- A two-armed lever. A clutch cable pulls one end down, and the other end lifts a belt tensioner through a spring.
- Datum: its pivot, a 25 mm pin fixed in it. Positions hold with the clutch engaged.
- Cable: on a 12 mm pin, 69 mm ahead and 29 mm below.
- Spring: hooks on 69 mm behind and 29 mm above. Its eye bolt hangs from a lug, 24 mm wide and 12 mm thick, centred 26 mm higher on the lever's outer face.
- Swing: 46°, for 59 mm of cable.
- Forces: 1,400 N at each end, both downward. The spring acts 24 mm and the cable 14 mm outside the outer face.
- Dust, rain, vibration.
- 300 needed yearly.

Both arms are 75 mm long, so cable and spring carry the same 1,400 N and the pivot takes 2.8 kN. A swing of 46° then gives 2 × 75 × sin 23° = 59 mm of cable.

The outline is a band round three circles: 26 mm radius at the pivot, 16 mm at the cable pin and 19 mm where the spring's lug is welded on. It is laser-cut from 10 mm S355, with holes of 25.2 and 12.3 mm into which the pins are welded.

In its own plane the lever is strong: 97 N m at the pivot give about 24 MPa beside the hole. The offset spring matters more. It acts 29 mm from the plate's middle, and its 41 N m both twist that arm and bend it sideways, together about 65 MPa where the arm is 38 mm wide. That is why the plate is 10 mm thick.

The model, in FreeCAD:

```python
"""Clutch rocker. x runs forward and y up, with the pivot at (-330, 665); the outer face lies on z = 0."""

import math
import FreeCAD as App
import Part
from FreeCAD import Vector

TAB_T = 12
JOCKEY_T = 10
JOCKEY_PIN_D = 25
ROCKER = (-330, 665)
ROCKER_ARM = 75
ROCKER_SWING = 46
EYE_REACH = 20
CABLE_PIN_D = 12
WELD_PLAY = 0.3
THROUGH = 400


def polar(origin, length, angle):
    return origin[0] + length * math.cos(math.radians(angle)), origin[1] + length * math.sin(math.radians(angle))


ROCKER_HOOK, ROCKER_EYE = (polar(ROCKER, side * ROCKER_ARM, -ROCKER_SWING / 2) for side in (-1, 1))


def tangents(circles):
    """The straight runs from each circle to the next, each with the angle at which it leaves."""
    runs = []
    for a, b in zip(circles, circles[1:] + circles[:1]):
        out = math.degrees(math.atan2(b[1] - a[1], b[0] - a[0]) - math.acos((a[2] - b[2]) / math.dist(a[:2], b[:2])))
        runs.append((Vector(*polar(a, a[2], out), 0), Vector(*polar(b, b[2], out), 0), out))
    return runs


def band(circles):
    """The outline that a band takes round the circles."""
    runs = tangents(circles)
    edges = []
    for (start, end, out), (onward, _, turned), circle in zip(runs, runs[1:] + runs[:1], circles[1:] + circles[:1]):
        middle = Vector(*polar(circle, circle[2], out + (turned - out) % 360 / 2), 0)
        edges.append(Part.LineSegment(start, end).toShape())
        edges.append(Part.Arc(end, middle, onward).toShape())
    return Part.Face(Part.Wire(edges))


def drill(piece, points, d):
    """Holes right through, along z."""
    for x, y in points:
        piece = piece.cut(Part.makeCylinder(d / 2, THROUGH, Vector(x, y, -THROUGH / 2)))
    return piece


def plate(outline, thickness, *holes):
    """A flat piece on z = 0; holes are (diameter, points)."""
    piece = outline.extrude(Vector(0, 0, thickness))
    for d, points in holes:
        piece = drill(piece, points, d)
    return piece


lug = polar(ROCKER_HOOK, EYE_REACH + TAB_T / 2, 90)
outline = band([(*lug, 19), (*ROCKER, 26), (*ROCKER_EYE, 16)])

result = plate(outline, JOCKEY_T, (JOCKEY_PIN_D + 0.2, [ROCKER]), (CABLE_PIN_D + WELD_PLAY, [ROCKER_EYE]))
Part.show(result)
```
